Under the rear end of a robot's chassis plate, the gap between the two rear wheels shows the mechanism. This part closes it. Datum: the plate's end face and underside, at mid-width.
- The plate has M5 threads 13 mm inside its end, at y = ±45 and ±125. Screws go in from below with a straight hex key.
- A shell hangs 5 mm below the plate's underside; its inner face is 5.9 mm outside the plate's end.
- Cover from the plate to at least 65 mm below it, and stay within 85 mm.
- The steered wheels need the space beyond y = ±88 at 73 mm below the plate, widening to ±140 at 12 mm below, and everything more than 25 mm inside the plate's end.
- It may be kicked, but carries nothing. Indoors, on dusty floors.
- 100 a year.

The brief asks for a stiff cover with no load, shaped by the wheels on either side. I cut it from 2 mm DC01 steel, bend it twice and powder coat it.

The top flange lies under the plate and takes four M5 screws. The face hangs 3 mm outside the plate's end, which leaves nearly 3 mm to the shell, and reaches 73 mm down. Its sides slope at 44 degrees, from 274 mm wide near the top to 168 mm at the foot, so that the wheels can turn.

A kick lands on the free lower edge, so that edge is turned inward as a 26 mm lip. The lip covers the way to the two inner screws; two 8 mm holes in it let the key through. The outer screws lie beyond the lip's ends and need none.

The part in CadQuery (millimetres):

```python
"""Rear skirt."""

import math
import cadquery as cq


def tan(degrees):
    return math.tan(math.radians(degrees))


def grid(xs, ys):
    return [(x, y) for x in xs for y in ys]


def both(*sizes):
    return sorted(side * size for size in sizes for side in (-1, 1))


CLEAR = {3: 3.4, 4: 4.5, 5: 5.5, 6: 6.6, 8: 9}  # ISO 273 medium
SHEET_T = 2
CHASSIS_Z = 224
SKIRT_X, SKIRT_Z, SKIRT_FOOT, SKIRT_SLOPE, SKIRT_FLANGE, SKIRT_LIP = 347, 151, 84, 44, 27, 26
SKIRT_SCREWS = grid([331], both(45, 125))
BUMPER_L = 390


def mirrored(half):
    return half + [(-x, y) for x, y in reversed(half)]


# A plate that hangs from the chassis plate's end. The origin is on its outer face, under the plate.
foot = SKIRT_Z - CHASSIS_Z
inside, outside = SHEET_T, 2 * SHEET_T  # bend radii
plate = (
    cq.Workplane("XZ")
    .moveTo(-SKIRT_FLANGE, 0)
    .lineTo(-outside, 0)
    .tangentArcPoint((outside, -outside))
    .lineTo(0, foot + outside)
    .tangentArcPoint((-outside, -outside))
    .lineTo(-SKIRT_LIP, foot)
    .lineTo(-SKIRT_LIP, foot + SHEET_T)
    .lineTo(-SHEET_T - inside, foot + SHEET_T)
    .tangentArcPoint((inside, inside))
    .lineTo(-SHEET_T, -SHEET_T - inside)
    .tangentArcPoint((-inside, inside))
    .lineTo(-SKIRT_FLANGE, -SHEET_T)
    .close()
    .extrude(BUMPER_L / 2, both=True)
)

low, high = SKIRT_Z + 5 * SHEET_T, CHASSIS_Z - 6 * SHEET_T
wide = SKIRT_FOOT + (high - low) / tan(SKIRT_SLOPE)
half = [(SKIRT_FOOT, SKIRT_Z), (SKIRT_FOOT, low), (wide, high), (wide, CHASSIS_Z)]
outline = (
    cq.Workplane("YZ")
    .polyline(mirrored([(y, z - CHASSIS_Z) for y, z in half]))
    .close()
    .extrude(SKIRT_FLANGE, both=True)
)

screws = (
    cq.Workplane("XY")
    .pushPoints([(x - SKIRT_X, y) for x, y in SKIRT_SCREWS])
    .circle(CLEAR[5] / 2)
    .extrude(-2 * SHEET_T)
)
keys = (  # for the key
    cq.Workplane("XY", origin=(0, 0, foot))
    .pushPoints([(x - SKIRT_X, y) for x, y in SKIRT_SCREWS if abs(y) < SKIRT_FOOT])
    .circle(8 / 2)
    .extrude(2 * SHEET_T)
)

result = plate.intersect(outline).cut(screws).cut(keys)
```
